A rigid vacuum line has to run down the side of a boom's nose, from a hose coupling at the rear to a quick coupling at the front. 150 a year.

Datum: the pipe's rear end, x forward and z up, all in one plane. The rear coupling holds the pipe level. Three clamps hold it at x 50, z 0 (level); at x 168.5, z −28; and at x 343.5, z −121, the last two sloping down at 28°. The front coupling is at x 448, z −289 and takes the pipe from straight above.

Both couplings are compression fittings for 3/8 inch (9.525 mm) pipe and need 17 mm of straight, round end. A second line runs 32 mm below. The line works at 0.8 bar below the atmosphere. Ladders and glass racks knock against it on site.

Knocks rule out a bare hose here, so the line is steel tube, S235, zinc-plated. The couplings fix the outside at 9.525 mm. A wall of 1.2 mm leaves a 7.1 mm bore, and at that diameter 0.8 bar of vacuum is no load on it.

The clamps call for a level run and a slope of 28°, and the front coupling for an upright end, so the pipe has two bends, of 28° and 62°. Both have a radius of 20 mm, about twice the diameter. One radius means one tool on the bender and a single setting.

The bends lie clear of the clamps and the fittings. The rear end stays straight for 111 mm and the front end for 100 mm, far more than the 17 mm that a coupling grips, so a nut can slide back on the pipe. About 602 mm of tube goes into each.

CAD program (CadQuery, mm):

```python
"""Upper pipe, drawn flat: x is forward and y is the brief's z. Its rear end, the brief's datum, lies at (1080, 319)."""

import cadquery as cq

PIPE_D = 9.525
PIPE_WALL = 1.2
PIPE_X = 16
PIPE_BEND = 20
NOSE_PIPES = ((1080, 303), (1192, 303), (1512, 133), (1512, 30))
Z = cq.Vector(0, 0, 1)


def beside(corners, gap):
    """The same line, that far to its left."""
    points = [cq.Vector(x, y, 0) for x, y in corners]
    ways = [(b - a).normalized() for a, b in zip(points, points[1:])]
    return [here + Z.cross(a + b) * (gap / (1 + a.dot(b)))
            for here, a, b in zip(points, [ways[0], *ways], [*ways, ways[-1]])]


points = beside(NOSE_PIPES, PIPE_X)
path = cq.Wire.makePolygon(points).fillet(PIPE_BEND)

result = (
    cq.Workplane("YZ", origin=points[0].toTuple())
    .circle(PIPE_D / 2)
    .circle(PIPE_D / 2 - PIPE_WALL)
    .sweep(cq.Workplane(obj=path))
)
```
